A milling drum on our demolition robot is driven at one end and runs on a bearing at the other. This part holds that bearing in the drum.

Measure inward from the drum's end face. The bearing is a sealed spherical roller type, 45 × 85 × 28 mm, and should sit level with that face. It may slide along its fixed axle, so it carries no end thrust. The drum's steel end disc is 19 mm thick and lies from 29 to 48 mm in; its centre hole can be cut to suit. During assembly an M16 screw with a 24 mm head passes through here to the drive end.

The radial load is about 14 kN. It keeps its direction while the drum turns at 150 rpm, in slurry and heavy vibration. Yearly need: 120.

The drum turns under a load that stands still, so the outer ring would creep in a loose seat. It is pressed in: the finished seat is 84.97 mm for an 85 mm ring, with a 1 mm lead-in, and the bearing slides on the axle instead.

The hub is turned from S355, because it is welded into the drum's disc. The outside is 114.3 mm, which leaves 14.7 mm of wall round the bearing.

It is 50 mm long. The bearing fills the outer 28 mm, level with the drum's face, against a shoulder 4.5 mm high. The disc sits on the part behind, 1 mm clear of the seat, so no disc lies over the press fit. The disc's weld does run beside it, though, and can pull the seat out of size and round by more than the 0.03 mm press. So the part is turned to only 82 mm there, 27 mm deep, and the seat is bored to 84.97 mm, 28 mm deep, with its lead-in, once the whole drum is welded. The 76 mm bore behind the shoulder leaves the way free for the M16 screw.

The part in CadQuery (millimetres):

```python
"""Drum bearing hub, as it is turned for welding. The drum's end face is at z = 50, and the hub's inner end at z = 0."""

import cadquery as cq

DRUM_HUB_D = 114.3
BEARING = (45, 85, 28)
SEAT_STOCK = (3, 1)  # on diameter and depth: once the drum is welded, the seat is bored to 84.97, 28 deep, with a 1 mm lead-in

seat, floor = (BEARING[1] - SEAT_STOCK[0]) / 2, 50 - BEARING[2] + SEAT_STOCK[1]

# Half the section (radius, z)
result = (
    cq.Workplane("XZ")
    .polyline([(38, 0), (DRUM_HUB_D / 2, 0), (DRUM_HUB_D / 2, 50), (seat, 50), (seat, floor), (38, floor)])
    .close()
    .revolve(360, (0, 0, 0), (0, 1, 0))
)
```
